Cover for the front and sides of a walking robot's thigh, doubling as its knee guard. Distances run down from the hip's pitch axis and forward from the thigh's middle; the knee axis is 60 mm down.

- Thigh: two side plates with outer faces 27.05 mm from the centreline. Each has two M2 threads, 44 mm down and 5 mm to each side of the middle.
- Other leg: its half begins 31 mm from the centreline, and the legs pass each other.
- Hip: with the thigh raised 90 degrees, the hip's cross stands 20 mm in front of the thigh. It is 22 mm wide there and reaches 29 mm down, screw heads included.
- Shin: its front lies 12.3 mm forward as far as 76 mm down, then swells to 15.7 mm at 83 mm. It folds back by up to 120 degrees, and its outer side then comes to 11.8 mm behind the thigh's middle, 38 to 54 mm down.
- Servo: the hip's, between the plates, reaches 10 mm forward and 30 mm down.
- Joints: beside the thigh, the hip's yoke with its cap reaches 11.8 mm down. At the knee, screw heads stand up to 1.8 mm out from the plates, within 9.2 mm of the axis.
- Falls on the knee, indoors.
- 4,000 a year.

The narrow place is between the legs. A 1.5 mm wall outside the plates brings the cover to 28.95 mm at its widest, 2 mm short of the middle. A pan head would use up most of that, so the M2 screws are countersunk and no head stands out. The cone leaves a land of only 0.3 to 0.4 mm under it: enough to hold a cover, not to carry load.

ABS, injection moulded, takes the knocks. The front rises to 25 mm as a faceted guard and runs to 76 mm, past the knee. Its upper part is scooped. At 29 mm down the slope is 16 mm forward, so the raised hip cross at 20 mm clears it.

From about 10 mm above the knee downward only the front remains, with its rim 13.3 mm forward, 1 mm clear of the shin. Above that the sides reach back to 10.5 mm behind the middle, round the screws. The side holes need a slide at each side of the mould. A slot 2.9 mm high crosses the front near the knee.

CAD program (CadQuery, mm):

```python
"""Thigh cover."""

import math
import cadquery as cq

SHEET = 1.5
WALL = 1.5
M2 = 2
M2_CLEAR = 2.3
SINK_D = {M2: 4.4}
SERVO_SPAN = 51.1
HORN_Z = SERVO_SPAN / 2
CHEEK_Z = HORN_Z + SHEET
THIGH_COVER_HOLES, COVER_PLAY = [(-5, 44), (5, 44)], 0.15
THIGH_SIDE = CHEEK_Z + COVER_PLAY + WALL
THIGH_SKIRT = 13.3


def moved_in(corners, inset):
    """Corners (x, y, radius) of an anticlockwise outline, with its sides moved inward."""
    count, out = len(corners), []
    for k, (x, y, radius) in enumerate(corners):
        here = cq.Vector(x, y)
        a = (here - cq.Vector(*corners[k - 1][:2])).normalized()
        b = (cq.Vector(*corners[(k + 1) % count][:2]) - here).normalized()
        turn = a.cross(b).z
        spot = here + (b - a) * (inset / turn)
        out.append((spot.x, spot.y, radius and max(radius - math.copysign(1, turn) * inset, 0.3)))
    return out


def outline(corners, inset=0):
    """A wire with straight sides and rounded corners (x, y, radius)."""
    corners = moved_in(corners, inset) if inset else corners
    arcs, edges = [], []
    for k, (x, y, radius) in enumerate(corners):
        here = cq.Vector(x, y)
        a, b = ((cq.Vector(*corners[i % len(corners)][:2]) - here).normalized() for i in (k - 1, k + 1))
        half = a.getAngle(b) / 2
        reach = radius / math.tan(half)
        middle = (a + b).normalized() * (radius * (1 / math.sin(half) - 1))
        arcs.append((here + a * reach, here + middle, here + b * reach))
    for arc, following in zip(arcs, arcs[1:] + arcs[:1]):
        if (arc[0] - arc[2]).Length > 1e-6:
            edges.append(cq.Edge.makeThreePointArc(*arc))
        if (arc[2] - following[0]).Length > 1e-6:
            edges.append(cq.Edge.makeLine(arc[2], following[0]))
    return cq.Wire.assembleEdges(edges)


def box(x0, y0, x1, y1, radius=0):
    return [(x0, y0, radius), (x1, y0, radius), (x1, y1, radius), (x0, y1, radius)]


def both_sides(half):
    return half + [(-x, y, radius) for x, y, radius in reversed(half)]


def tiers(*levels):
    """A faceted solid through outlines at rising heights: (z, corners, inset)."""
    wires = [outline(corners, inset).moved(cq.Location(cq.Vector(0, 0, z))) for z, corners, inset in levels]
    return cq.Workplane(obj=cq.Solid.makeLoft(wires, True))


def drafted(corners, z0, z1, degrees=1):
    """A prism that has the outline at z0 and narrows toward z1."""
    return tiers((z0, corners, 0), (z1, corners, abs(z1 - z0) * math.tan(math.radians(degrees))))


def across(corners, half=120):
    """A side view (y, z, radius) drawn out along x."""
    side = cq.Location(cq.Plane.named("YZ", (-half, 0, 0)))
    return cq.Workplane(obj=cq.Solid.extrudeLinear(outline(corners).moved(side), [], cq.Vector(2 * half, 0, 0)))


def above(origin, normal, inset):
    """A block that fills the space over a slanting plane, which is first lowered by inset."""
    plane = cq.Plane(origin=origin, normal=normal)
    return cq.Workplane(plane).workplane(offset=-inset).rect(200, 200).extrude(100)


def thigh_form(inset):
    """y runs down the thigh and z forward: a knee guard with a scooped upper facet and two slanting creases below it."""
    plan = both_sides([(THIGH_SIDE, 13.5, 2), (THIGH_SIDE, 56, 20), (24, 76, 4)])
    brow = both_sides([(27, 29, 2), (27, 54, 20), (23, 64, 6)])
    ridge = both_sides([(23, 41, 2), (23, 48, 6), (18, 55, 6)])
    scoop = [(-17.5, 0, 0), (17.5, 0, 0), (17.5, 41, 10), (-17.5, 41, 10)]
    form = tiers(
        (-10.5 - inset, plan, inset - 0.25),
        (15 - 0.2 * inset, plan, inset + 0.03),
        (21.5 - 0.85 * inset, brow, 0.8 * inset),
        (25 - inset, ridge, 0.3 * inset),
    )
    for s in (-1, 1):
        form = form.cut(above((s * 10, 41, 25), (s, -1, 7), inset))
    slope = above((0, 22, 13), (0, -1, 2.2), inset)
    return form.cut(drafted(moved_in(scoop, -inset), 5, 30, -6).intersect(slope))


def thigh_trim():
    """Clears the knee's screw heads and the shin below, and the servo above."""
    return (
        across([(-60, -60, 0), (140, -60, 0), (140, THIGH_SKIRT, 0), (50.5, THIGH_SKIRT, 3), (48.5, -10.5, 0), (-60, -10.5, 0)])
        .union(drafted(box(-26, 0, 26, 22, 1), -11, 11.5, 3))
        .union(drafted(box(-21.5, 0, 21.5, 22.5, 2), 5, 30, 3))
        .union(across([(16, -11, 0), (27, -11, 0), (25.5, 5, 3), (17.5, 5, 3)]))
    )


def thigh_vent():
    return drafted(box(-13.5, 56.2, 13.5, 58.8, 1.2), 15, 30, -1)


def thigh_screw_seats(body, s):
    """Countersunk, so that no head stands between the legs."""
    proud = 0.5  # the drafted side bulges a little past THIGH_SIDE
    side = cq.Plane(origin=(s * (THIGH_SIDE + proud), 0, 0), xDir=(0, 0, -s), normal=(s, 0, 0))
    return (
        body.copyWorkplane(cq.Workplane(side))
        .pushPoints(THIGH_COVER_HOLES)
        .cskHole(M2_CLEAR, SINK_D[M2] + 2 * proud, 90, depth=WALL + 0.5 + proud)
    )


part = thigh_form(0).cut(thigh_form(WALL))
part = part.cut(thigh_trim()).cut(thigh_vent())
for s in (1, -1):
    part = thigh_screw_seats(part, s)

result = part
```
